- Job: close the gap behind the suction mouth of a robot vacuum, so that air comes in from the front and dirt thrown back by the roller stays in the mouth.
- Datum: the mouth's rear edge, on the underside of the roller guard; x forward, z up.
- Guard: ABS, flat underside from x −7.3 to 0, broken by two latch openings, each 8.4 long, from x −6 to −4.1. The floor is at z −4.3.
- Two runners close the mouth's ends; their inner faces are 135.4 apart. The roller is 130 long.
- Guard and roller float together, 2 mm down and 3 mm up. Roller and scraper share their weight, about 2 N.
- Slides on tiles, wood and short carpet; meets grit, hair and damp.
- 100,000 a year.

The section is the same from end to end, so I extrude it and cut it to 135 mm. No mould is needed. A strip only as long as the roller, 130 mm, misses the job at the ends: beside each runner it leaves an opening of 2.7 × 4.3 mm behind the mouth, 23 mm² in all, where air leaks in and grit can get out. So mine runs 2.5 mm past the roller at each end. That leaves 0.2 mm to each runner, or 1.7 mm² in all.

EPDM bends over grit and joints and doesn't mind damp floors. The section is an L. Its foot is 4.4 mm wide and 1.2 mm thick, and gives 4.4 × 135 = 594 mm² to glue to the flat guard, less 11 mm² where its rear edge lies over the latch openings: about 580 mm². The lip hangs down 4.3 mm, just to the floor, so it seals while the head rests on it without lifting the roller.

The lip tapers from 1.6 mm at the foot to 1 mm at the tip: the tip yields first, and the root keeps it upright under the drag. Its front face is straight and lies 0.4 mm behind the mouth's edge, so it leaves the opening free.

The part in CadQuery (millimetres):

```python
"""Scraper. Here x points forward, y up, and z along the strip to the right. The origin lies on the guard's underside, 0.4 behind the mouth's rear edge, level with the roller's left end."""

import cadquery as cq

BELLY = 10
HEAD_LIFT = 3
HEAD_FOOT = BELLY - HEAD_LIFT - 0.3
CORE_FROM = -68.5
CORE_TO = 61.5
GUARD_T = 2.4
CORE_L = CORE_TO - CORE_FROM
SCRAPER_PAST = 2.5  # the scraper runs so far past the roller at each end, and stops 0.2 short of the guard's runners

SCRAPER_SECTION = [(-4.4, 0), (-4.4, -1.2), (-1.6, -1.2), (-1, GUARD_T - HEAD_FOOT), (0, GUARD_T - HEAD_FOOT), (0, 0)]

result = (
    cq.Workplane("XY")
    .workplane(offset=-SCRAPER_PAST)
    .polyline(SCRAPER_SECTION)
    .close()
    .extrude(CORE_L + 2 * SCRAPER_PAST)
)
```
